One screw at a time: this slide takes a single M3 x 8 from the end of a track, carries it 12 mm sideways to a drop hole, and holds back the queue meanwhile.

Datum: x = 0 on the track's line, y = 0 in the middle of the slide's channel, z = 0 on its floor. The channel runs from x −24 to 20, is 10 mm wide with corners of 3.2 mm radius, and has 18.3 mm of height. Screws arrive from +y, hanging by their heads (5.6 mm wide, 2.4 high) on a fixed ledge. This is 1.5 mm thick, its underside at z = 11.3, and covers the channel from x = −5 to the right. A screw must stop with its axis at y = 2.2.

An air cylinder on the left pushes with up to 47 N at 0.2 m/s. Its rod ends in an M4 thread at y 0, z 5.3. It makes a stroke for every screw. 300 a year.

The slide rubs in its channel at every screw, so it is milled from 420 stainless, hardened, and ground on its flanks. It is 32 mm long: in a 44 mm channel that leaves exactly the 12 mm stroke, and the channel's ends are the stops. At 9.9 mm wide it has 0.05 mm a side. Its corners are 3.4 mm, a little rounder than the channel's, so it seats on its flat ends.

The notch is 6.2 mm wide and 5.55 mm deep, one head. A second screw finds no room. Its back is at y = −0.6, which puts the screw's axis at 2.2. The notch runs over the full 18 mm height and keeps the shank upright. Once the slide moves, the solid flank behind the notch shuts the track; a bevel 0.8 mm deep eases the next head back.

A 2 mm slit lets the slide straddle the ledge. It ends at x = −17.5, so 0.5 mm is left at full stroke. The rod screws into an M4 thread and is locked by an M3 set screw from above.

CAD program (CadQuery, mm):

```python
"""Shuttle. It straddles the ledge. Its notch is one head deep and keeps the screw upright; the bevel eases the next head back."""

import cadquery as cq

PITCH = {3: 0.5, 4: 0.7, 5: 0.8, 6: 1.0, 8: 1.25}
SHEET_T = 1.5
PASSAGE = 6.2
GATE_H = 26.3
GATE_FLOOR = 15
SHUTTLE_X, SHUTTLE_W, SHUTTLE_H, SHUTTLE_STROKE, NOTCH_Y, SHUTTLE_AXIS = (-24, 8), 10, 18, 12, 2.2, 20.3
LEDGE_X = -5
SLIT_W = 2
SCREW_HEAD = 5.6
SLIT_END, SLIT_LOW = LEDGE_X - SHUTTLE_STROKE - 0.5, GATE_H + (SHEET_T - SLIT_W) / 2 - GATE_FLOOR
ROD_LOCK = (-20.8, 0)

half, side, back = SHUTTLE_W / 2 - 0.05, PASSAGE / 2, NOTCH_Y - SCREW_HEAD / 2

shuttle = (
    cq.Workplane("XY", origin=(SHUTTLE_X[0], 0, 0))
    .box(SHUTTLE_X[1] - SHUTTLE_X[0], 2 * half, SHUTTLE_H, centered=(False, True, False))
    .edges("|Z")
    .fillet(3.4)
)

notch = (
    cq.Workplane("XY")
    .polyline([(-side, back), (side, back), (side, half), (-side - 3, half), (-side, half - 0.8)])
    .close()
    .extrude(SHUTTLE_H)
    .edges("|Z")
    .edges("<Y")
    .fillet(3)
)

slit = cq.Workplane("XY", origin=(SLIT_END, 0, SLIT_LOW)).box(
    SHUTTLE_X[1] - SLIT_END, 2 * half, SLIT_W, centered=(False, True, False)
)

# A thread at its major diameter; under a blind one the core hole goes three pitches on.
rod_end = cq.Workplane("YZ", origin=(SHUTTLE_X[0], 0, SHUTTLE_AXIS - GATE_FLOOR))
rod_thread = rod_end.circle(4 / 2).extrude(10)
rod_core = rod_end.circle((4 - PITCH[4]) / 2).extrude(10 + 3 * PITCH[4])
lock_thread = cq.Workplane("XY").center(*ROD_LOCK).circle(3 / 2).extrude(SHUTTLE_H)

result = shuttle.cut(notch).cut(slit).cut(rod_thread).cut(rod_core).cut(lock_thread)
```
